We need the right half of a soft housing round a small robot's air unit; a left half closes against it on the middle plane. Datum: the collar's front face, on the axis, x rearward.

- It bonds onto a round lap, 19.6 mm across, from x = 14 to 17.5, and continues a 22 mm collar.
- A domed lid sits on it, 13.2 mm above the axis.
- Inside: valves reaching 13 mm to the side, up to x = 40, and a pump whose 12 mm head lies 6.4 mm below the axis, from x = 35.5 to 47. The head needs support.
- A 2 mm air tube and a 0.8 mm retrieval cord leave through the seam behind the lid. The inside must breathe.
- The ground is 18.3 mm below the axis at the datum and falls away 3 degrees rearward. Leave about 5 mm under the belly. Stay within 17.5 mm of the middle.

Annual quantity: 50.

With the valves 13 mm out, a 1.3 mm wall and a little air bring the half to 15 mm, inside the limit. Silicone of 40 Shore A keeps the outside soft and still holds its shape. The belly goes down to 15.5 mm, which leaves 5 mm to the ground.

The hollow widens behind a narrow neck, so a whole pod would lock on its core. Split at the middle and open on top, each half lifts off sideways. A tongue 0.6 mm thick and 1 mm long runs along the seam, to line up the halves and lengthen the glue path.

At the front a 19.8 mm bore fits the lap with 0.1 mm for glue. A 2 mm wide saddle, hollowed to the pump head's 12 mm, carries it from below. Half-holes in the seam pass the tube (2.2 mm) and the cord (1.4 mm), so both are laid in before closing. A third half-hole, 2 mm across, in the tail lets air in and out.

At all three holes the tongue is notched, from the middle plane right out to its edge and 0.1 mm wider than the hole, to stay clear of it. An unbroken tongue would close the cord's hole with a strip of 0.3 mm and leave the tube's only 0.9 mm open, so neither could be laid in, and the half would catch on the mould's pins.

CAD program (FreeCAD, mm):

```python
"""Right pod half."""

import math
import FreeCAD as App
import Part
from FreeCAD import Vector

GLUE = 0.1  # bond line
TUBE_D = 2
WIRE_HOLE_D = 1.4
COLLAR_L, LAP_L, LAP_D = 14, 3.5, 19.6
POD_ROWS = [
    (14, 11, -11, 11, 0, 2, 2, 0),
    (15.5, 12, -11.7, 11.5, -0.2, 2.2, 2.3, 0),
    (17.5, 13.6, -12.5, 12.4, -0.6, 2.5, 2.8, 0),
    (20, 14.6, -13.3, 14, -1.2, 2.7, 3.4, 0),
    (23, 15, -14, 16.3, -1.8, 2.8, 3.4, 0),
    (26, 15, -14.4, 18, -2, 2.8, 3.2, 0),
    (30, 15, -14.8, 18.9, -2, 2.8, 3.1, 0),
    (34, 15, -15, 18, -2, 2.7, 3.2, 0),
    (38, 15, -15.2, 14.8, -2, 2.6, 3.4, 0.06),
    (42, 15, -15.4, 11.2, -2.2, 2.5, 3, 0.12),
    (46, 14.2, -15.5, 8.5, -3, 2.4, 2.6, 0.18),
    (49.5, 11.6, -15.3, 6.7, -4, 2.3, 2.3, 0.22),
    (51, 9, -14.8, 5.9, -4.4, 2.2, 2.2, 0.23),
    (51.8, 6, -13.8, 5.3, -4.5, 2.2, 2.2, 0.23),
]
POD_WALL = 1.3
TONGUE_T, TONGUE_L = 0.6, 1  # along the right half's seam
DECK_Z = 13.2  # the halves' rim, on which the lid sits; the pod is two halves and a lid, to leave its moulds
STROP_EXIT = [(46.4, 0, 6.4), (45.3, 0, 10.2)]  # its way through the seam
BREATHER_Z, BREATHER_D = -3, 2
SADDLE_X, SADDLE_W, SADDLE_Z = 43.5, 2, -10.8  # under the pump's head
PLATE_X = COLLAR_L + LAP_L
LOOP_X = 33.5
PUMP_Z = -6.4
HEAD_D = 12
OUTLET_X = 45.5
LOOP_PEAK = 27.2
LOOP_KNEE = 4.6


def rod(a, b, d):
    """A round bar, or the tool for a hole, from a to b."""
    a, b = Vector(a), Vector(b)
    return Part.makeCylinder(d / 2, (b - a).Length, a, b - a)


def along_x(x0, x1, place, d):
    return rod((x0, *place), (x1, *place), d)


def clamped_spline(points, start, end):
    """A cubic spline through the points at parameters 0, 1, 2..., with exact end derivatives."""
    first, last = points[0] + start * (1 / 3), points[-1] - end * (1 / 3)
    n = len(points) - 2
    diagonal = [3.5] + [4.0] * (n - 2) + [3.5]
    right = [p * 6 for p in points[1:-1]]
    right[0] = right[0] - first * 1.5
    right[-1] = right[-1] - last * 1.5
    for i in range(1, n):
        f = 1 / diagonal[i - 1]
        diagonal[i] -= f
        right[i] = right[i] - right[i - 1] * f
    inner = [right[-1] * (1 / diagonal[-1])]
    for i in reversed(range(n - 1)):
        inner = [(right[i] - inner[0]) * (1 / diagonal[i]), *inner]
    poles = [points[0], first, *inner, last, points[-1]]
    curve = Part.BSplineCurve()
    curve.buildFromPolesMultsKnots(poles, [4] + [1] * n + [4], [float(k) for k in range(n + 2)], False, 3)
    return curve.toShape()


def section(row, past):
    """The outline of the right half of one row, closed that far beyond the middle."""
    x, half, z0, z1, mid, below, above, lean = row
    spot = lambda y, z: Vector(x + lean * z, y, z)

    points = []
    for k in range(13):
        c, s = math.sin(k * math.pi / 12), -math.cos(k * math.pi / 12)
        n, high = (above, z1 - mid) if s > 0 else (below, mid - z0)
        r = (abs(c) ** n + abs(s) ** n) ** (-1 / n)
        points.append(spot(half * c * r, mid + high * s * r))
    step = half * math.pi / 12
    flank = clamped_spline(points, Vector(0, step, 0), Vector(0, -step, 0))

    corners = [spot(0, z1), *([spot(-past, z1), spot(-past, z0)] if past else []), spot(0, z0)]
    return Part.Wire([flank, *(Part.makeLine(a, b) for a, b in zip(corners, corners[1:]))])


def spread(rows, count):
    """The rows at even steps, on curves that never overshoot them."""
    steps = [math.hypot(b[0] - a[0], max(abs(v - u) for u, v in zip(a[1:4], b[1:4]))) for a, b in zip(rows, rows[1:])]
    rates = [[(v - u) / h for u, v in zip(a, b)] for a, b, h in zip(rows, rows[1:], steps)]
    slopes = [rates[0], *([2 * p * q / (p + q) if p * q > 0 else 0 for p, q in zip(a, b)] for a, b in zip(rates, rates[1:])), rates[-1]]
    out = []
    for i in range(count):
        s, k = i * sum(steps) / (count - 1), 0
        while k < len(steps) - 1 and s > steps[k]:
            s, k = s - steps[k], k + 1
        t, h = s / steps[k], steps[k]
        out.append([(1 + 2 * t) * (1 - t) ** 2 * a + t * (1 - t) ** 2 * h * p + t * t * (3 - 2 * t) * b + t * t * (t - 1) * h * q for a, b, p, q in zip(rows[k], rows[k + 1], slopes[k], slopes[k + 1])])
    return out


def flowing(rows, count, past):
    """A smooth solid through the rows."""
    return Part.makeLoft([section(row, past) for row in spread(rows, count)], True, False, False, 8)


def inset(rows, wall):
    """The rows of the room behind a wall."""
    out = []
    for k, row in enumerate(rows):
        a, b = rows[max(k - 1, 0)], rows[min(k + 1, len(rows) - 1)]
        thick = [wall * min(math.hypot(1, (b[i] - a[i]) / (b[0] - a[0])), 1.7) for i in (1, 2, 3)]
        out.append((row[0], row[1] - thick[0], row[2] + thick[1], row[3] - thick[2], *row[4:]))
    return out


def seam_holes():
    """Start, end and diameter of the holes in the seam: for the tube, the cord and the air."""
    peak, knee = Vector(LOOP_X, 0, LOOP_PEAK), Vector(OUTLET_X, 0, LOOP_KNEE)
    return [
        (peak + (knee - peak) * 0.4, peak + (knee - peak) * 0.9, TUBE_D + 2 * GLUE),
        (*STROP_EXIT, WIRE_HOLE_D),
        ((POD_ROWS[-3][0] - 2, 0, BREATHER_Z), (POD_ROWS[-1][0] + 2, 0, BREATHER_Z), BREATHER_D),
    ]


def notch(a, b, d):
    """The tool for the tongue's notch at a seam hole, a little wider than the hole."""
    a, b = Vector(a), Vector(b)
    across = Vector(0, 2 * TONGUE_L, 0)
    up = (b - a).cross(Vector(0, 1, 0)).normalize() * ((d + GLUE) / 2)
    corners = [a - across - up, a + across - up, a + across + up, a - across + up]
    return Part.Face(Part.makePolygon(corners + corners[:1])).extrude(b - a)


def pod_room_rows(wall=POD_WALL):
    end = POD_ROWS[-1]
    return [*inset(POD_ROWS, wall)[2:-2], (end[0] - wall, end[1] + 1.15 * wall, end[2] + 0.45 * wall, end[3] - 0.7 * wall, *end[4:])]


def below_deck(shape):
    return shape.cut(Part.makeBox(80, 80, 40, Vector(0, -40, DECK_Z)))


def pod_blank():
    """The right half of the pod up to its rim."""
    return below_deck(flowing(POD_ROWS, 24, past=0))


def seam_step():
    """The right half's tongue, before it is hollowed."""
    rows = spread(pod_room_rows(POD_WALL - TONGUE_T), 20)
    belly, back = [[Vector(row[0] + row[7] * row[k], -TONGUE_L, row[k]) for row in rows] for k in (2, 3)]
    curves = []
    for points in (belly, back):
        curve = Part.BSplineCurve()
        curve.interpolate(points)
        curves.append(curve.toShape())
    outline = Part.Wire([
        curves[0],
        Part.makeLine(belly[-1], back[-1]),
        curves[1],
        Part.makeLine(back[0], belly[0]),
    ])
    return below_deck(Part.Face(outline).extrude(Vector(0, 2 * TONGUE_L, 0)))


def pod_hollow():
    room = flowing(pod_room_rows(), 20, past=2 * TONGUE_L)
    # the saddle under the pump
    saddle = Part.makeBox(SADDLE_W, 40, 10, Vector(SADDLE_X - SADDLE_W / 2, -20, SADDLE_Z - 10))
    saddle = saddle.cut(along_x(SADDLE_X - 2, SADDLE_X + 2, (0, PUMP_Z), HEAD_D))
    hollow = room.cut(saddle)
    hollow = hollow.fuse(along_x(COLLAR_L - 1, PLATE_X + 0.5, (0, 0), LAP_D + 2 * GLUE))
    return hollow.fuse([rod(*hole) for hole in seam_holes()])


half = seam_step()
half = half.cut([notch(*hole) for hole in seam_holes()])  # so that tube and cord can be laid in
half = half.fuse(pod_blank()).removeSplitter()  # fills the notches again up to the middle plane
half = half.cut(pod_hollow()).removeSplitter()

result = half
Part.show(result)
```
